This lid closes a compressor's oil vessel for good and carries the oil separator.

- Datum: the centre of its top face, x to the right, y to the rear, in mm.
- Vessel wall: steel, 170 outside, 162 inside; its rim lies 17 below the datum.
- Separator head: stands on top, held by four M8 screws that reach 9 into the lid at (±34, -68) and (±39, 22). Air passes up to it through a 14 mm way at (0, 17), sealed by an O-ring 18 x 2 in the head.
- Discharge hose: G3/4 stud at (5, 63). Safety valve: G1/2 at (-63, 14). Oil filler plug: G1/2 at (62, -26).
- A steel tube, 80 outside, hangs centrally under the lid and parts the air outlet from the other ports.
- 14 bar at most, oil mist up to 110 °C.
- Quantity: 800 a year.

A flat plate is enough here, if it is thick: 20 mm of P355. Taken as freely supported at its edge, it bends with 1.24 · 1.4 · 81²/20² = 28 MPa at 14 bar. Even three times that beside a hole stays below 90 MPa.

The thickness also lets every thread be cut in the plate itself, without welded sockets. The three pipe threads go right through. The M8 holes are blind, with 11 mm of thread and 3 mm of steel left under the drill's point, so no air escapes along the screws.

The disc is flame-cut and then turned on both sides. The top has to be flat for the separator head's O-ring. Below, a spigot of 161.2 mm, 3 mm high, centres the lid in the 162 mm wall. The 180 mm rim stands 5 mm beyond the wall and gives the weld a ledge.

P355 welds readily to the steel wall. The holes are drilled and tapped in a jig, which suits 800 a year.

The model, in CadQuery:

```python
"""Vessel lid. Origin in the middle of its top face; the spigot centres it in the shell."""

import cadquery as cq

G12_D = 20.96
G34_D = 26.44
M8_D, M8_PITCH = 8, 1.25
DRIVE_X = 305
ROTOR_X = 32
ROTOR_L = 98
HOUSING_L = ROTOR_X + ROTOR_L
DISCHARGE = (18, -25, -66)
VESSEL_X = 448
VESSEL_D = 170
VESSEL_WALL = 4
LID_D = 180
VESSEL_LID_T = 20
LID_SPIGOT = 3
HEAD_Y = -6
LID_PORTS = {"inlet": (DRIVE_X + HOUSING_L + DISCHARGE[0] - VESSEL_X, 63), "safety": (-63, 20 + HEAD_Y), "filler": (62, -20 + HEAD_Y)}
WET_AIR = (0, 23)
HEAD_BOLTS = [(side * x, y) for side in (-1, 1) for x, y in ((34, -62), (39, 28))]
MPV_D = 14

EDGE = 0.5
BOLT_DEPTH = 11

# A round turned about z, its outer edges broken
spigot_r = (VESSEL_D - 2 * VESSEL_WALL - 0.8) / 2
lid_r = LID_D / 2
shoulder_z = LID_SPIGOT - VESSEL_LID_T
lid = (
    cq.Workplane("XZ")
    .polyline([
        (0, -VESSEL_LID_T),
        (spigot_r - EDGE, -VESSEL_LID_T),
        (spigot_r, -VESSEL_LID_T + EDGE),
        (spigot_r, shoulder_z),
        (lid_r - EDGE, shoulder_z),
        (lid_r, shoulder_z + EDGE),
        (lid_r, -EDGE),
        (lid_r - EDGE, 0),
        (0, 0),
    ])
    .close()
    .revolve(360, (0, 0, 0), (0, 1, 0))
)

# Ports and the wet air passage, right through
lid = (
    lid.faces(">Z").workplane(origin=(0, 0, 0))
    .pushPoints([LID_PORTS["inlet"]])
    .hole(G34_D)
    .faces(">Z").workplane(origin=(0, 0, 0))
    .pushPoints([LID_PORTS[name] for name in ("safety", "filler")])
    .hole(G12_D)
    .faces(">Z").workplane(origin=(0, 0, 0))
    .pushPoints([(WET_AIR[0], WET_AIR[1] + HEAD_Y)])
    .hole(MPV_D)
)

# A thread, drilled three pitches deeper
core_d = round(M8_D - M8_PITCH, 1)
core_depth = BOLT_DEPTH + round(3 * M8_PITCH)
bolt_hole = (
    cq.Workplane("XZ")
    .polyline([
        (0, 0),
        (M8_D / 2, 0),
        (M8_D / 2, -BOLT_DEPTH),
        (core_d / 2, -BOLT_DEPTH),
        (core_d / 2, -core_depth),
        (0, -core_depth - 0.3 * core_d),
    ])
    .close()
    .revolve(360, (0, 0, 0), (0, 1, 0))
)
for x, y in HEAD_BOLTS:
    lid = lid.cut(bolt_hole.translate((x, y + HEAD_Y, 0)))

result = lid
```
